Our machine's guards are rims of 1.9 mm steel sheet, closed by covers that must come off with a tool. The rims are too thin to hold a thread, so we need a small part that gives each cover screw something to bite in.

The screws are M6. Their holes in the covers lie 8 mm inside the rim's inner face. Covers are 1.9 mm sheet or 6.35 mm clear pane, and they lie against the rim's edge. Some places on the rims are straight; the tightest curve has a radius of 178. Loads are only the covers' own weight, the flywheel's shaking and a knock now and then. There are fourteen places on a machine, 2,800 a year, and one part should suit them all.

At 2,800 a year this should be one cut and one thread. It is a flat piece of S235, 16 × 24 and 6.35 thick, laser cut and tapped M6 through the middle. The thickness gives six turns of thread.

One long edge stays straight and is welded to the inside of the rim, with the tab flush with the rim's edge. The thread's centre is 8 from that edge, where the covers have their holes. On the tightest curve a straight edge 24 long stands off by only 24²/(8 × 176) = 0.4 mm in the middle, which the weld fills, so curved and straight places share the part.

The two free corners are rounded with R6.

The part in build123d (millimetres):

```python
"""Guard tab."""

from functools import cache
from build123d import *

T6 = 6.35
TAB_W = 24
TAB_SCREW = 8
UP = (0, 0, 1)
ON_FLOOR = (Align.CENTER, Align.CENTER, Align.MIN)
CUT = Mode.SUBTRACT


def outline(points):
    """A face through corners (x, y) or (x, y, radius)."""
    corners = [p[:2] for p in points]
    if sum(a[0] * b[1] - a[1] * b[0] for a, b in zip(corners, corners[1:] + corners[:1])) < 0:
        corners.reverse()
    with BuildSketch() as sketch:
        Polygon(*corners, align=None)
        for x, y, radius in (p for p in points if len(p) == 3):
            fillet(sketch.vertices().sort_by_distance((x, y, 0))[0], radius)
    return sketch.sketch


def layer(face, z0, z1, mode=Mode.ADD, plane=Plane.XY):
    """Extrudes a face from z0 to z1 above a plane."""
    extrude(face.moved(plane.offset(z0).location), amount=z1 - z0, dir=plane.z_dir, mode=mode)


def at_level(points, z):
    return [(x, y, z) for x, y in points]


def drill(mouths, way, diameter, depth):
    with Locations(*[Plane(mouth, z_dir=way) for mouth in mouths]):
        Cylinder(diameter / 2, depth, align=ON_FLOOR, mode=CUT)


def holes(points, diameter, z0, z1):
    drill(at_level(points, z0), UP, diameter, z1 - z0)


@cache
def make_guard_tab():
    with BuildPart() as tab:
        layer(outline([(TAB_SCREW, -TAB_W / 2), (TAB_SCREW, TAB_W / 2), (-TAB_SCREW, TAB_W / 2, 6), (-TAB_SCREW, -TAB_W / 2, 6)]), 0, T6)
        holes([(0, 0)], 6, 0, T6)
    return tab.part


result = make_guard_tab()
```
